Two flat steel discs lie face to face and must turn on each other for the life of a hand tool. We need the pivot that joins them, 100,000 a year.

Take z = 0 as the plane between them. The front disc runs from z = 0.01 to 5.5 mm, with a 9.00 mm bore countersunk at 90° to 11.5 mm at its outer face. It must turn freely. The rear disc runs from −0.01 to −5.5 mm, with a 6.50 mm bore, a 0.3 mm chamfer at the joint face and a 90° countersink to 9.5 mm at its outer face. It must not move on the pivot.

Both outer faces are ground flat after joining, so nothing may stand proud. Play should stay under 0.05 mm, across and along. The worst load is 4.6 kN of shear at z = 0. The joint gets a film of oil.

One disc has to be clamped and the other left free, and the closing force must not decide how free. So the rivet is stepped. Its shoulder stops on the rear disc at z = −0.01, and its 90° cone seats in the front one. That leaves 0.02 mm of end play however hard the tail is spun.

The journal is 8.97 mm, for 0.03 mm of play. The tail is 6.52 mm, a 0.02 mm press fit, and is upset into the rear countersink. The corner under the shoulder has R0.3, which the bore's chamfer clears. In shear the tail sees 4,600 N / 33.4 mm² = 138 MPa.

I cold head it from 23MnB4 wire and harden it whole to 34 HRC. Whether the tail can then be spun without cracking is to be tested. Grinding sets the fits. Both ends finish flush at ±5.5 mm.

The part in OpenSCAD (millimetres):

```openscad
// Rivet. As set and ground flush: shoulder and upset tail clamp the rear disc, and leave the front disc free.

$fn = 96;

HEAD_T = 11;
FACE = HEAD_T / 2;
JOINT_PLAY = 0.02;  // between the discs, and all the end play that the joint has
RIVET_HEAD_D = 11.5;
BORE_D = 9;
BORE_PLAY = 0.03;
TAIL_D = 6.5;
TAIL_FIT = 0.02;
TAIL_HEAD_D = 9.5;
LEAD_IN = 0.3;

// (r, z) of the rivet from its shoulder, along its journal and the cone that seats in the front disc, to its axis.
function rivet_head() =
    let (journal = (BORE_D - BORE_PLAY) / 2, rim = RIVET_HEAD_D / 2)
    [[journal, -JOINT_PLAY / 2], [journal, FACE - rim + journal], [rim, FACE], [0, FACE]];

tail = (TAIL_D + TAIL_FIT) / 2;
rim = TAIL_HEAD_D / 2;

rotate_extrude()
    polygon(concat(
        [[0, -FACE], [rim, -FACE], [tail, rim - tail - FACE]],
        [for (a = [0 : 360 / $fn : 90])
            [tail + LEAD_IN * (1 - cos(a)), -JOINT_PLAY / 2 - LEAD_IN * (1 - sin(a))]],
        rivet_head()
    ));
```
